A robot's wrist tilts between two cheeks of the forearm. A gear unit carries one side; this part is the journal on the other, and wires pass through it. Depths run inwards from the outer face of the cheek.

- The cheek has a 34 H7 hole, 5 mm deep, and four M3 threads on a 44 mm circle. Its outer face is flat to 53 mm diameter.
- A ball bearing of 30 mm bore sits in the wrist at 12.5 to 19.5 mm depth, and a lip seal for 30 mm at 7.5 to 12.5 mm.
- The part goes in from outside after the wrist is in place, and must come out by hand for service.
- Radial load on the bearing: up to 500 N. The wrist tilts 125° each way.
- A plastic liner is pressed into the bore. The way left for wires is at least 20 mm.
- 400 a year.

A seal lip and a bearing run on this journal, so it is steel C45, turned and then blackened.

The journal is 29.98 mm across. That lets it slide through the 30 mm bearing by hand, and the bearing can float along it. It ends 1 mm past the bearing, with a chamfer to lead it in. Behind it a 33.97 mm collar centres the stub in the cheek.

The bore is 25 mm, which leaves room for a thin liner and the wires. The wall is then 2.5 mm. With 500 N at the middle of the bearing, 11 mm from the collar, it sees 5,500 / 1,372 = 4 MPa, so the bore can be this large.

A flange of 52 × 3 mm takes four screws through 3.4 mm holes, drilled in a jig. The outer mouth of the bore has a 2 mm chamfer.

The model, in OpenSCAD:

```openscad
// Wrist stub. Its z axis points out of the cheek, whose outer face lies at z = 6.

$fn = 96;
eps = 0.01;

FIT = 0.03;
CLEARANCE = 3.4;  // M3

wall = 6;  // of the link that the output is screwed to

// The hollow journal, bearing and seal opposite a reducer.
d = 30;
bore = 25;
bearing_w = 7;
seal_w = 5;
pcd = 44;
m = 3;
flange = 3;

bearing_depth = 1.5 + seal_w + bearing_w;
tip = -bearing_depth - 1;
top = wall + flange;
pilot = d + 4 - FIT;
flange_d = pcd + 2 * m + 2;
journal = d - 0.02;  // g6: this bearing floats, and the stub pulls out by hand

// A solid of revolution from [diameter, z] corners.
module turned(profile) {
    rotate_extrude()
        polygon([for (p = profile) [p[0] / 2, p[1]]]);
}

module stub_profile() {
    turned([
        [bore + 1, tip], [journal - 1, tip], [journal, tip + 1], [journal, 1],
        [pilot - 1, 1], [pilot, 1.5], [pilot, wall], [flange_d, wall],
        [flange_d, top - 0.5], [flange_d - 1, top],
        [bore + 4, top], [bore, top - 2], [bore, tip + 0.5]
    ]);
}

module stub_holes() {
    for (a = [45 : 90 : 315])
        rotate([0, 0, a])
            translate([pcd / 2, 0, wall - eps])
                cylinder(d = CLEARANCE, h = flange + 2 * eps);
}

difference() {
    stub_profile();
    stub_holes();
}
```
